Design the shelf that carries three small electronics cases under the cover of a spraying drone.

Positions are from the shelf's middle, x forward:
- Four M3 threaded spacers hold it up, at x = ±66 and y = ±38 mm.
- Flight controller, 72 x 48 mm, 90 g, in the middle.
- Power module, 54 x 32 mm, 45 g, at y = -44.
- Receiver, 46 x 30 mm, 20 g, at y = +44.
- All three are stuck down with foam tape and need flat ground under their whole base.
- Six 3 mm signal leads pass down through the shelf, at x = ±58 and within 16 mm of the middle line. A 4 mm supply lead comes up at x = -58, y = -21.
- Room under the cover: 300 x 170 mm.
- Dry, but shaken by the rotors. Every gram counts.
- 150 a year.

The cases weigh only 155 g together, so a flat plate on four posts is enough. I cut it from 1.21 mm 6061-T6 sheet; it weighs about 57 g, or 60 g with the edging strip in its slots.

The size comes from the cases and the spacers. Across, the outermost case edge is 60 mm from the middle, and the plate reaches 64. Lengthwise, the spacers at 66 mm need metal round them, so it reaches 75. The corners are rounded to 18 mm. The spacer holes are 3.4 mm, clear for M3.

For the leads there is a slot near each end, 50 mm long and 16 mm wide, centred at x = ±58. It starts 14 mm beyond the flight controller, so no taped face loses support, and it leaves 9 mm of plate outside it. One long slot takes several leads with their plugs fitted more easily than single holes would.

On a bare, cut edge 1.21 mm thick, the rotors' shaking can rub a lead through. So both slots are deburred and lined all round with a push-on nylon edging strip for 1.2 mm sheet, notched to follow the round ends and glued so that it can't shake off. The strip may stand at most 1.5 mm into the slot: that leaves 13 mm of width, and the supply lead, which runs 2 mm from the slot's end, still clears it by 0.5 mm. The two slots take 237 mm of strip, about 3 g.

Everything lies in one plane, so a laser cuts the plate complete, with no tooling and no bends. The slots are deburred and lined by hand.

The model, in build123d:

```python
"""Deck."""

from build123d import *

CLEARANCE = {3: 3.4, 4: 4.5, 5: 5.5, 6: 6.6}
CORNERS = [(1, 1), (-1, 1), (-1, -1), (1, -1)]
DECK_SIZE = (150, 128)
DECK_T = 1.21
DECK_SPOTS = [(sx * 66, sy * 38) for sx, sy in CORNERS]

with BuildPart() as deck:
    with BuildSketch():
        RectangleRounded(*DECK_SIZE, 18)
        with Locations(*DECK_SPOTS):
            Circle(CLEARANCE[3] / 2, mode=Mode.SUBTRACT)
        with GridLocations(116, 1, 2, 1):  # for the leads; deburred and lined with nylon edging strip
            SlotOverall(50, 16, rotation=90, mode=Mode.SUBTRACT)
    extrude(amount=DECK_T)

result = deck.part
```
